This spring presses one pawl of an ankle cuff into the bow's teeth, and also holds a sliding lock bar at either end of its travel. It lies in a layer 2.5 mm deep. Datum: the bow's pivot, Y toward the tether.

The pawl gives it a bed at y 90.4, hollowed by up to 0.45 mm between x −10.2 and 1.15 for the leg to flex into, with a shoulder at x 2.65. At the other end the bed closes in a rounded pocket at x −12.5, with a hook above at y 95.05. The pawl rises up to 4° about (−18.5, 89.8).

The lock bar's underside is at y 97.35. From it hangs a cusp with flanks 35° from the upright and a 0.3 mm round tip, lowest at (0.4, 95.6). It slides 3.2 mm toward +X and back, and must be pushed to whichever end is nearer. The pawl's lug begins at x 8.8; keep clear.

Aim for about 2.5 N. Oil, some damp. Yearly need: 80,000.

A hairpin of flat strip gives both forces from one piece: the lower leg presses the pawl down, the upper leg presses the bar up. It is spring steel, 0.4 mm thick and 2.3 mm wide, formed on a multi-slide.

The lower leg is 13 mm long and ends 0.15 mm from the shoulder, so the spring stays put in its bed. The loop fits the pocket under the hook. All bends have a 1.6 mm inside radius, four thicknesses, which hard strip can take.

Once fitted, the upper leg ends in a crest with a 45° slope on each side, its top at x 2.0, y 96.3. That is midway between the cusp's two places and 0.7 mm above its tip. The cusp must bend the crest down to pass, and either slope then drives the bar on to its end.

The cusp bears on a 45° slope, so 2.5 N upward brings as much sideways. The loop then sees about 2.5 × (12.4 + 4.6) / 0.061 = 700 MPa. It sees more when the pawl is lifted, so force and life are to be tested.

The model shows the spring free, as it is formed. Formed to its fitted shape, with the legs parallel, it would only touch the cusp and press on nothing. So the loop is formed 13° wider, and the free legs splay by that much. This puts the free crest at y 99.1, 2.8 mm above its fitted place; the force test settles the angle.

The model, in FreeCAD:

```python
"""Spring, drawn free, as it is formed; fitted, its legs are pressed parallel."""

import math

import FreeCAD as App
import Part
from FreeCAD import Vector

SPACER_T = 2.5
PAWL_T = SPACER_T - 0.2
SEAT_Y = 90.4
SPRING_T, SPRING_R, SPRING_X, SPRING_LEG = 0.4, 1.6, -10.5, 13
LOOP_BACK, UPPER_LEG, RAMP_L, SPRING_TIP = 0.5, 9.6, 0.5, 1
RAMP_ANGLE = 45  # as fitted
PRELOAD = 13  # degrees by which the free loop stands wider than the fitted one
LOOP_BEND = 90 - PRELOAD / 2
SPRING_BENDS = [(LOOP_BEND, LOOP_BACK), (LOOP_BEND, UPPER_LEG), (-RAMP_ANGLE, RAMP_L), (2 * RAMP_ANGLE, SPRING_TIP)]  # each with the straight after it
BEND_R = SPRING_R + SPRING_T / 2


def polar(length, angle):
    return Vector(length * math.cos(math.radians(angle)), length * math.sin(math.radians(angle)), 0)


def side(offset):
    """Edges of one side of the strip, offset to the left of its centre line, and their two ends."""
    start = Vector(SPRING_X + SPRING_LEG, SEAT_Y + SPRING_T / 2 - offset, -PAWL_T / 2)
    point = start - Vector(SPRING_LEG, 0, 0)
    edges = [Part.LineSegment(start, point).toShape()]
    heading = 180
    for angle, run in SPRING_BENDS:
        radius = BEND_R + (offset if angle > 0 else -offset)
        half_chord = 2 * radius * math.sin(math.radians(abs(angle) / 4))
        chord = 2 * radius * math.sin(math.radians(abs(angle) / 2))
        middle = point + polar(half_chord, heading - angle / 4)
        bend_end = point + polar(chord, heading - angle / 2)
        heading -= angle
        edges.append(Part.Arc(point, middle, bend_end).toShape())
        point = bend_end + polar(run, heading)
        edges.append(Part.LineSegment(bend_end, point).toShape())
    return edges, start, point


left, left_start, left_end = side(SPRING_T / 2)
right, right_start, right_end = side(-SPRING_T / 2)
root = Part.LineSegment(right_start, left_start).toShape()
tip = Part.LineSegment(left_end, right_end).toShape()

outline = Part.Wire(left + [tip] + right[::-1] + [root])
spring = Part.Face(outline).extrude(Vector(0, 0, PAWL_T))

result = spring
Part.show(result)
```
